This plate shuts the free end of a robot's cantilevered aluminium beam and anchors its belt tensioner. Datum: the beam's front face, u backward, v up from mid-height.

- Beam section: 200 mm high; 40 mm deep at top and bottom, 66 mm deep over the middle 114 mm.
- Screw ports in the beam: M8 at u = 20, v = ±80; M6 at u = 32, v = 48.
- The belt's idler is drawn toward the plate by an M6 screw at u = 32, v = −48, with 500 N. The beam is open behind that point.
- It is the free end of a beam that travels sideways, along u, so no sharp corners.
- Weight here hangs at the end of the cantilever.

Aluminium 6061 keeps weight off the tip. A flat profile with four holes is laser work, followed by drilling, countersinking and rounding the edges.

The tensioner sets the thickness. Its 500 N presses the plate into the open end of the beam. Taken as a strip 30 mm wide over a 60 mm span, that is 7.5 N m. The screw's 6.6 mm hole leaves 23.4 mm of the width, so the section modulus is 23.4 × 10²/6 = 390 mm³, and the stress 19 MPa at 10 mm thick. The plate hardly bends, so the belt keeps its tension.

The outline is 200 mm high and 70 mm deep in the middle. Sloping corners bring it down to 40 mm at top and bottom, so it follows the beam roughly and has no square corners standing out behind it. The outline's corners are rounded to 2 mm. That alone would leave the edges along both faces square, against the brief's call for no sharp corners, so these have a 1 mm round. The face against the beam needs it too, because the plate stands out 4 mm behind the beam's middle. The M8 holes are countersunk; both M6 holes are plain, at 6.6 mm.

CAD program (CadQuery, mm):

```python
"""Kick end plate.

x is the brief's u with its sign reversed, and z is v. The plate lies against the beam at y = 0 and reaches to y = -10.
"""

import cadquery as cq

KICK_H = 200
CHORD = 40
CHORD_V = (KICK_H - CHORD) / 2
KICK_END_T, KICK_END_W, KICK_END_CLIP = 10, 70, (30, 50)
KICK_END_EDGE = 1  # round along both faces, as the beam travels sideways
BELT_U, BELT_V = -32, -48
CLEAR = {3: 3.4, 4: 4.5, 5: 5.5, 6: 6.6, 8: 9, 10: 11, 12: 13.5, 16: 18}
SIDES = (-1, 1)

v, u, (clip_u, clip_v) = KICK_H / 2, -KICK_END_W, KICK_END_CLIP
plate = (
    cq.Workplane("XZ")
    .polyline([(0, -v), (0, v), (u + clip_u, v), (u, v - clip_v), (u, clip_v - v), (u + clip_u, -v)])
    .close()
    .extrude(KICK_END_T)
    .edges("|Y")
    .fillet(2)
    .faces("<Y or >Y")
    .edges()
    .fillet(KICK_END_EDGE)
)
plate = (
    plate.copyWorkplane(cq.Workplane("XZ", origin=(0, -KICK_END_T, 0)))
    .pushPoints([(-CHORD / 2, side * CHORD_V) for side in SIDES])
    .cskHole(CLEAR[8], 2.24 * 8, 90)
    .copyWorkplane(cq.Workplane("XZ", origin=(0, -KICK_END_T, 0)))
    .pushPoints([(BELT_U, side * BELT_V) for side in SIDES])
    .hole(CLEAR[6])
)

result = plate
```
